A toy robot's foot drive needs a reduction of about 10:1 between a fast pinion and two idlers. One gear design, used twice in series, has to give it. With two feet that makes 800,000 a year.

- Pins: fixed 2 mm steel, 10.5 mm apart.
- Driver of the first gear: PA6 pinion, 10 teeth, module 0.5, 20°, shift +0.4, 2.3 mm wide, 10.5 mm away, at up to 3,700 rpm.
- Driven by the second gear: two PA6 idlers, 36 teeth, shift -0.4, 1.8 mm wide, each 11.5 mm away.
- Axially, each gear starts 2.2 mm above the next slower one; the idlers start level with the slower gear.
- Worst torque: 34 mN m on the slower gear, before friction losses, when a wheel is blocked.
- Lightly greased, in a closed case.

Two equal stages of 3.2 make 10.2:1. At 10.5 mm between pins and module 0.5, that means 10 and 32 teeth, moulded in one piece so that no joint has to carry torque.

A plain 10-tooth pinion would be undercut. A shift of +0.4 nearly cures that and leaves about 1 mm between tooth root and bore. The wheel is shifted by -0.4, so the centre distance stays the same.

The pinion is 2.3 mm long and the wheel 1.8 mm thick. With gears stepped by 2.2 mm, overlapping wheels pass 0.4 mm apart. At 34 mN m the tooth force is 34 / 2.5 = 13.6 N.

Acetal runs well on the steel pins and against the PA6 neighbours. Where the two gears mesh with each other it is acetal on acetal, which I accept for one design. The 2.12 mm bore has chamfers at both ends. The mould parts at the face of the wheel, and three pin gates on the web keep clear of the teeth.

The model, in FreeCAD:

```python
"""Compound gear."""

import math
import FreeCAD as App
import Part
from FreeCAD import Vector

MODULE = 0.5
SHIFT = 0.4
PINION_TEETH = 10
GEAR_TEETH = 32
GEAR_T, PINION_T = 1.8, 2.3
GEAR_PIN = 2


def polar(r, degrees, z):
    return Vector(r * math.cos(math.radians(degrees)), r * math.sin(math.radians(degrees)), z)


def turned(profile):
    """A profile of (radius, z) revolved about an upright axis."""
    points = [Vector(r, 0, z) for r, z in profile]
    face = Part.Face(Part.makePolygon(points + points[:1]))
    return face.revolve(Vector(0, 0, 0), Vector(0, 0, 1), 360)


def gear(teeth, shift, z0, z1, addendum=0.9):
    pitch, angle = MODULE * teeth / 2, math.radians(20)
    base, root, tip = pitch * math.cos(angle), pitch - MODULE * (1.25 - shift), pitch + MODULE * (addendum + shift)

    def involute(a):
        return math.tan(a) - a

    def half(r):
        thickness = MODULE * (math.pi / 2 + 2 * shift * math.tan(angle)) - 0.06
        return math.degrees(thickness / (2 * pitch) + involute(angle) - involute(math.acos(min(base / r, 1))))

    def at(r, side, k):
        return polar(r, k * 360 / teeth + side * half(r), z0)

    start, edges = max(base, root + 0.05), []
    middle = (start + tip) / 2
    for k in range(teeth):
        edges += [
            Part.LineSegment(at(root, -1, k), at(start, -1, k)).toShape(),
            Part.Arc(at(start, -1, k), at(middle, -1, k), at(tip, -1, k)).toShape(),
            Part.LineSegment(at(tip, -1, k), at(tip, 1, k)).toShape(),
            Part.Arc(at(tip, 1, k), at(middle, 1, k), at(start, 1, k)).toShape(),
            Part.LineSegment(at(start, 1, k), at(root, 1, k)).toShape(),
            Part.LineSegment(at(root, 1, k), at(root, -1, k + 1)).toShape(),
        ]
    return Part.Face(Part.Wire(edges)).extrude(Vector(0, 0, z1 - z0))


def pin_bore(z0, z1, d=GEAR_PIN + 0.12):
    return turned([(0, z0), (d / 2 + 0.2, z0), (d / 2, z0 + 0.2), (d / 2, z1 - 0.2), (d / 2 + 0.2, z1), (0, z1)])


pinion = gear(PINION_TEETH, SHIFT, 0, PINION_T)
wheel = pinion.fuse(gear(GEAR_TEETH, -SHIFT, PINION_T, PINION_T + GEAR_T, 1)).removeSplitter()
wheel = wheel.cut(pin_bore(0, PINION_T + GEAR_T))

result = wheel
Part.show(result)
```
